A clear pane keeps hands away from a truck's moving mast. Its rear edge needs an upright to hold it, outside the pane, standing on a shelf of 6.35 mm steel plate, which ends 9.5 mm outside the pane.

Measure from the shelf's top and the pane's rear edge. The pane is 5 mm thick, its lower edge is 4 mm up and its top is 302 mm up. Two M6 screws hold it, 14 mm ahead of its rear edge, 50 and 245 mm up. They have nuts on the inside.

Somebody may lean on the top with 150 N, inward or outward, and the gap to the mast must not change noticeably. Indoor use, in plain view of people walking by. We need 800 a year.

This is a small cantilever, bent across its thickness, so the thickness does nearly all the work. I cut it by laser from 9.53 mm S355 plate and weld it to the shelf.

The shape is an L standing on its foot. The upper part is 30 mm wide, enough for the screws and little to look at. The foot is 56 mm wide and 88 mm high, for a longer weld where the moment is greatest. Its outer face is flush with the shelf's edge, so a fillet has no footing there, and a 3 mm one under the pane would see about 1100 MPa alone. So both lower edges of the foot have a 3 mm bevel, ground on after cutting and welded full and flush; that weld sees 56 MPa.

With 150 N at the top, the neck above the foot sees 32 N m, or 71 MPa, and the foot's plate just above the weld 45 N m, or 53 MPa. On a rigid shelf the top moves about 2 mm, half of it from the neck's own bending. Plate of half the thickness would move eight times as far.

The post ends level with the pane, and its upper corners are rounded to 4 mm. Two 6.6 mm holes take the screws.

The part in CadQuery (millimetres):

```python
"""Guard post, drawn flat in the truck's axes: x is forward, y is up.

The pane's rear edge is at x = -60, the shelf's top at y = 1336.35.
"""

import cadquery as cq

T6 = 6.35
T10 = 9.53
CLEAR = {3: 3.4, 4: 4.5, 5: 5.5, 6: 6.6, 8: 9, 10: 11, 12: 13.5, 16: 17.5}
TIE_TOP = 1330
GUARD_TOP = 1638
GUARD_Z = TIE_TOP + T6
GUARD_POST_X = -46
GUARD_POST_SCREWS = (1386, 1581)
POST_BEVEL = 3  # weld grooves along the foot, inside and outside

rear = GUARD_POST_X - 14
plan = [
    (rear, GUARD_Z),
    (rear + 56, GUARD_Z),
    (rear + 56, GUARD_Z + 88),
    (rear + 30, GUARD_Z + 88),
    (rear + 30, GUARD_TOP),
    (rear, GUARD_TOP),
]

result = (
    cq.Workplane("XY")
    .polyline(plan)
    .close()
    .pushPoints([(GUARD_POST_X, z) for z in GUARD_POST_SCREWS])
    .circle(CLEAR[6] / 2)
    .extrude(T10)
    .edges("|Z")
    .edges(cq.selectors.NearestToPointSelector((rear + 56, GUARD_Z + 88, T10 / 2)))
    .fillet(8)
    .edges("|Z")
    .edges(cq.selectors.NearestToPointSelector((rear + 30, GUARD_Z + 88, T10 / 2)))
    .fillet(5)
    .faces(">Y")
    .edges("|Z")
    .fillet(4)
    .faces("<Y")
    .edges("|X")
    .chamfer(POST_BEVEL)
)
```
